We need the bar that ties the two end plates of a wheeled indoor machine together at the top rear edge, 200 a year. The plates' inner faces stand 980 mm apart. Each plate is 10 mm thick and has one 5.5 mm hole for an M5 screw, on an axis 10 mm below the plate's top edge and 10 mm in front of the inner face of the back panel. Nothing may stand above that edge or behind that face. The panel, under 1 kg with its fittings, is held to the bar by M5 screws on the same height, 160 and 479 mm to each side of the middle.

The screw axis lies 10 mm from both the top limit and the panel, so a 20 x 20 mm T-slot profile in 6063 fills the corner exactly and gives the panel a flat face to lie on. It is bought as stock and sawn to 980 mm. The load is small, so the choice turns on work, not strength.

The slot in the rear face takes sliding M5 nuts for the four panel screws. A plain bar would need four tapped holes placed along almost a metre; here the nuts move to meet the panel. The profile's 4.2 mm core is already the tapping size for M5, so each end is only tapped, 14 mm deep. A 20 mm screw through the 10 mm plate uses 10 mm of that. Black anodising finishes it.

The part in build123d (millimetres):

```python
"""Rear member.

x runs along the bar from its middle, y back and z up; the back panel's inner face lies at y = 320.5, the end plates' top edge at z = 177.
"""

from build123d import *

COVER_T = 1.5
BODY_HALF, PLATE_T = 500, 10
INNER = BODY_HALF - PLATE_T
BODY_BACK = 322
SHOULDER_Z = 177
CELL = 20
MEMBER_CORE = (BODY_BACK - COVER_T - CELL / 2, SHOULDER_Z - CELL / 2)
CORE_D, CORE_THREAD = 4.2, 14
SLOT_6 = dict(opening=6.2, lip=1.8, wide=11, depth=6, taper=2.7)


def side(x):
    """Sketches in y and z, facing right."""
    return Plane.YZ.offset(x)


def on(plane, points, way=1):
    """Places on a plane, facing along its normal or against it."""
    return [plane.location * Pos(*p) * Rot(0 if way > 0 else 180, 0, 0) for p in points]


def holes(plane, points, d, depth):
    """Holes from a face."""
    with Locations(*on(plane, points)):
        Hole(d / 2, depth)


CUT = Mode.SUBTRACT


def t_slot(opening, lip, wide, depth, taper):
    """A T-slot that opens toward +v."""
    flank = [(opening / 2, 1), (opening / 2, -lip), (wide / 2, -lip), (wide / 2, taper - depth), (wide / 2 - taper, -depth)]
    return flank + [(-u, v) for u, v in flank[::-1]]


def frame_section(plane, cores):
    """A 20 series profile, one cell about each core."""
    (first, z), (last, _), half = cores[0], cores[-1], CELL / 2
    void = [(2.8, 8.2), (2.8, 6), (6, 2.8), (6, -2.8), (2.8, -6), (2.8, -8.2)]
    with BuildSketch(plane) as sketch:
        with Locations(((first + last) / 2, z)):
            RectangleRounded(len(cores) * CELL, CELL, 1)
        with Locations(*cores):
            Circle(CORE_D / 2, mode=CUT)
        with Locations(*[Location((y, z + s * half), 90 - 90 * s) for y, _ in cores for s in (-1, 1)], Location((first - half, z), 90), Location((last + half, z), -90)):
            Polygon(*t_slot(**SLOT_6), align=None, mode=CUT)
        for y, _ in cores[1:]:
            with Locations((y - half, z)):
                Polygon(*void, *[(-u, v) for u, v in void[::-1]], align=None, mode=CUT)
    return sketch.sketch


cores = [MEMBER_CORE]

with BuildPart() as part:
    extrude(frame_section(side(0), cores), INNER, both=True)
    for s in (-1, 1):
        holes(side(s * INNER), cores, 5, CORE_THREAD)

result = part.part
```
